- The moving contact of a position sensor. It joins a resistive lane to a collector lane, so no wire has to follow the slider.
- It is bonded to a ceramic pad, 2 mm long and 2.6 mm wide, on the slider. Datum: the outer end of the pad's face.
- The sensor's face is parallel to the pad's, 0.7 mm away. The two lanes run along the travel, with centrelines 1.5 mm apart, evenly about the pad's middle.
- The contact point must lie between 6 and 8.8 mm from the datum, to stay on the lanes over ±4 mm of travel.
- Contact force under 0.2 N per lane, since it brakes a weak drive.
- Dry running in both directions; vacuum; 1.4 K to 127 °C; non-magnetic.
- 300 a year.

Two separate fingers, each 0.7 mm wide with 0.8 mm between them, let each lane keep its own contact. They share one root, which makes the electrical bridge.

Beryllium copper strip, 0.1 mm thick, is springy and non-magnetic. It is laser-cut, bent and gilded for a dry contact. From the 2 mm root the arms climb at 7.5° for 4.6 mm, which brings their crests to the sensor's face about 6.7 mm from the datum. Beyond the crest the tips turn away from the lane by 32.5°, which is 40° from the line of the arms, so a smooth curve rides on the lane in both directions. The inside radius is 0.5 mm, five times the thickness.

This is the working shape. The arms must be formed a little steeper so that they press. Each finger has a rate of about 0.2 N/mm, so 0.3 mm of spring gives some 0.06 N.

The part in build123d (millimetres):

```python
"""Wiper. Two fingers that bridge the resistive track and its collector."""

from build123d import *

SIDE = 25
HEIGHT = 9.5
WIPER_T, WIPER_W, FINGER_W, WIPER_R = 0.1, 2.2, 0.7, 0.5
WIPER_ROOT = 2
WIPER_ARM = 4.6
WIPER_TIP = 0.6
WIPER_RISE = 7.5
WIPER_TURN = 40

with BuildPart() as wiper:
    with BuildSketch(Plane.XZ):
        with BuildLine():
            root = Line((0, WIPER_T / 2), (WIPER_ROOT, WIPER_T / 2))
            heel = JernArc(root @ 1, root % 1, WIPER_R + WIPER_T / 2, WIPER_RISE)
            arm = PolarLine(heel @ 1, WIPER_ARM, WIPER_RISE)
            crest = JernArc(arm @ 1, arm % 1, WIPER_R + WIPER_T / 2, -WIPER_TURN)
            PolarLine(crest @ 1, WIPER_TIP, WIPER_RISE - WIPER_TURN)
        trace(line_width=WIPER_T)
    extrude(amount=WIPER_W / 2, both=True)
    with Locations((WIPER_ROOT / 2, 0)):
        Box(SIDE, WIPER_W - 2 * FINGER_W, HEIGHT, align=(Align.MIN, Align.CENTER, Align.CENTER), mode=Mode.SUBTRACT)

result = wiper.part
```
